Top half of an infrared obstacle sensor on a drone's roof. Origin: the sensor board's top face, under the receiver; y rearward, z up, in mm.

- Receiver: 6.8 x 5 over its leads, 4 high. Light from the lamps beside it must not reach it inside the housing.
- Light guide: 3.6 stem with a 5.0 collar that rests on this part at z 10.6.
- Front lamp: 2.9 in diameter, axis at z 4.6, tip at y -11.1, shining forward. The side and rear lamps shine through the lower housing.
- Lower housing: rim at z 5, outline x ±11.6, y -11.6 to 13.2, with side bulges to x ±13.3 from y -3.3 to 6.6, which slant out to their full width at y -2.0. Its front is open, 17.4 wide, down to z -0.6.
- Screws of 1.4 come up through the board at (5.2, -6.4) and (-5.2, 7.4), and end at z 3.6.

A landing on its back puts 8.5 N on the light guide. The board is backed by ribs at x ±4.6. 100,000 yearly.

Stray light is the problem to solve first. A well of 8.2 x 5.8 mm hangs from the roof and stands on the board round the receiver, so lamp light can't cross inside. Its 1.1 mm walls also carry the landing load: 8.5 N goes from the light guide's collar through the roof and the well to the board and its ribs, past the receiver.

The roof is 1.1 mm thick, with a 3.7 mm hole for the stem. Two bosses reach down to the board and take the screws, which go in 3.6 mm, 2.5 mm of it with full thread and the rest with their points, and clamp the board in the same stroke.

The front face is part of this piece and closes the lower housing's open front. It has a 2.6 mm aperture before the lamp, a raised rim and a bar. A notch behind it clears the lamp's nose.

Thin eaves follow the housing's rim and side bulges and close them from above; the seam is a plain butt joint, flush outside. It is moulded in black ABS, coloured with carbon black, because some black dyes let infrared through. A slide forms the face, because its rim, bar and aperture lie across the mould's pull.

The model, in FreeCAD:

```python
"""Turret hood. Heights start at the sensor's foot: the board's top face, z 0 in the brief, is at z 12.1 here."""

import math
import FreeCAD as App
import Part
from FreeCAD import Vector

THIN = 1.1
DRAFT, RIB_DRAFT = 1, 0.6
GAP = 0.1
SMALL_PILOT = 1.1
SMALL_BOSS = 3.2
HEAD_SEAM = 17.1
HEAD_TOP = 22.7
HEAD_HALF, HOOD_SIDE, HEAD_FRONT, HEAD_BACK = 11.6, 10.6, -11.6, 13.2
HEAD_FACE, FACE_Z, FACE_FRONT, FACE_BAR = (20.2, 11.6, 2.6), 16.7, -13, (9, 1.1, 13.1)  # width, height, corner; bar: width, height, z
SIDE_POD = (13.3, -2.6, 6.6, 11.8)
APERTURE = 2.6
DOME_TOP = 25.8
DOME_STEM = 3.6
RECEIVER_WELL = (8.2, 5.8)
LAMP_SIZE = (2.9, 4.5)
HEAD_SCREWS = [(5.2, -6.4), (-5.2, 7.4)]
SENSOR_Z = 11.3
BOARD_THICK = 0.8

UPRIGHT = App.Placement()
FORWARD = App.Placement(Vector(0, 0, 0), App.Rotation(Vector(1, 0, 0), 90))  # heights on this plane run toward the nose


def tan(degrees):
    return math.tan(math.radians(degrees))


def rect(x0, x1, y0, y1, r=0):
    return [(x0, y0, r), (x1, y0, r), (x1, y1, r), (x0, y1, r)]


def centred(x, y, width, length, r=0):
    return rect(x - width / 2, x + width / 2, y - length / 2, y + length / 2, r)


def whole(half):
    """The corners of a symmetric outline from those of its +x half."""
    return [*half, *((-c[0], *c[1:]) for c in reversed(half))]


def sketch(corners, z=0, inset=0, lean=0):
    """A wire through corners (x, y, radius) at height z, drawn in by inset all round, then by the draft's lean."""
    points = [Vector(c[0], c[1], z) for c in corners]
    radii = [c[2] if len(c) > 2 else 0 for c in corners]
    if sum(a.x * b.y - b.x * a.y for a, b in zip(points, points[1:] + points[:1])) < 0:
        points, radii = points[::-1], radii[::-1]
    arcs, ends = [], []
    for k, (point, radius) in enumerate(zip(points, radii)):
        come = (point - points[k - 1]).normalize()
        go = (points[(k + 1) % len(points)] - point).normalize()
        turn = math.atan2(come.cross(go).z, come.dot(go))
        side = math.copysign(1, turn)
        inward = Vector(-come.y - go.y, come.x + go.x, 0).normalize()
        corner = point + inward * ((inset + lean) / math.cos(turn / 2))
        if radius:
            radius = max(radius - side * inset, 0.4) - side * lean
            leg, sag = radius * abs(math.tan(turn / 2)), radius * (1 / math.cos(turn / 2) - 1)
            start, end = corner - come * leg, corner + go * leg
            arcs.append(Part.Arc(start, corner + inward * (side * sag), end).toShape())
            ends.append((start, end))
        else:
            arcs.append(None)
            ends.append((corner, corner))
    edges = []
    for arc, a, b in zip(arcs, ends, ends[1:] + ends[:1]):
        if arc:
            edges.append(arc)
        edges.append(Part.LineSegment(a[1], b[0]).toShape())
    return Part.Wire(edges)


def pad(corners, z0, z1, taper=DRAFT, inset=0, on=UPRIGHT):
    """An extrusion that has its outline at z0 and narrows toward z1."""
    foot = sketch(corners, z0, inset)
    if taper:
        block = Part.makeLoft([foot, sketch(corners, z1, inset, abs(z1 - z0) * tan(taper))], True, True)
    else:
        block = Part.Face(foot).extrude(Vector(0, 0, z1 - z0))
    return block.transformed(on.toMatrix())


def pin(x, y, d, z0, z1, taper=RIB_DRAFT, on=UPRIGHT):
    """A round boss or core pin that has its diameter at z0 and narrows toward z1."""
    foot, way, high = Vector(x, y, z0), Vector(0, 0, math.copysign(1, z1 - z0)), abs(z1 - z0)
    if taper:
        body = Part.makeCone(d / 2, d / 2 - high * tan(taper), high, foot, way)
    else:
        body = Part.makeCylinder(d / 2, high, foot, way)
    return body.transformed(on.toMatrix())


def head_plan(half):
    return [(-half, HEAD_FRONT, 1.2), (half, HEAD_FRONT, 1.2), (half, HEAD_BACK, 2), (-half, HEAD_BACK, 2)]


def hood_body(depth=0):
    arch = pad(whole([(HOOD_SIDE + 0.05 - depth, 0), (HOOD_SIDE + 0.05 - depth, HEAD_TOP - depth, 3.2 - depth)]), -30, 30, 0, on=FORWARD)
    return pad(head_plan(HOOD_SIDE), HEAD_SEAM, HEAD_TOP + 1, inset=depth).common(arch)


x, y0, y1, _ = SIDE_POD
wide, high, _ = HEAD_FACE
hood = hood_body()
eaves = pad(whole([(HEAD_HALF, HEAD_FRONT + GAP, 1.2), (HEAD_HALF, y0 - 0.8), (x, y0 + 0.6, 0.8), (x, y1, 0.8), (HEAD_HALF, y1),
                   (HEAD_HALF, HEAD_BACK - GAP, 2)]), HEAD_SEAM, HEAD_SEAM + 1, 8)
hood = hood.fuse(eaves).removeSplitter()
hood = hood.cut(hood_body(THIN))
hood = hood.fuse(pad(rect(-wide / 2 + 1.6, wide / 2 - 1.6, HEAD_FRONT - 0.3, HEAD_FRONT + 0.6), HEAD_SEAM + 0.5, FACE_Z - high / 2 + 1.4)).removeSplitter()

# the face, with its raised rim and bar
face = centred(0, FACE_Z, *HEAD_FACE)
above_seam = Part.makeBox(40, 40, 30 - HEAD_SEAM, Vector(-20, -20, HEAD_SEAM))
hood = hood.fuse([pad(face, -HEAD_FRONT + 0.05, -FACE_FRONT, 3, on=FORWARD),
                  pad(face, -HEAD_FRONT - 1, -HEAD_FRONT + 0.05, 0, on=FORWARD).common(above_seam)]).removeSplitter()
hood = hood.cut(pad(face, -FACE_FRONT, -FACE_FRONT - 0.35, 20, 1, FORWARD))
hood = hood.fuse(pad(centred(0, FACE_BAR[2], *FACE_BAR[:2], 0.5), -FACE_FRONT - 0.5, -FACE_FRONT, 10, on=FORWARD)).removeSplitter()

# screw bosses, the receiver's well down to the board, the hole for the light guide's stem (DOME_STEM) and room for the front lamp's nose
board, well = SENSOR_Z + BOARD_THICK, centred(0, 0, *RECEIVER_WELL, 0.5)
hood = hood.fuse([*(pin(x, y, SMALL_BOSS + 0.2, HEAD_TOP - 0.6, board) for x, y in HEAD_SCREWS),
                  pad(well, board, HEAD_TOP - 0.6, -RIB_DRAFT, -THIN)]).removeSplitter()
hood = hood.cut([pad(well, board, HEAD_TOP - THIN, RIB_DRAFT),
                 pad(centred(0, HEAD_FRONT + 1, LAMP_SIZE[0] + 1.1, 2), FACE_Z + 1.8, board, -RIB_DRAFT),
                 pin(0, 0, DOME_STEM + GAP, HEAD_SEAM, DOME_TOP, 0),
                 pin(0, FACE_Z, APERTURE, -HEAD_FRONT - 2, 20, 0, FORWARD),
                 *(pin(x, y, SMALL_PILOT, SENSOR_Z, SENSOR_Z + 7, 0.3) for x, y in HEAD_SCREWS)])

result = hood.removeSplitter()
Part.show(result)
```
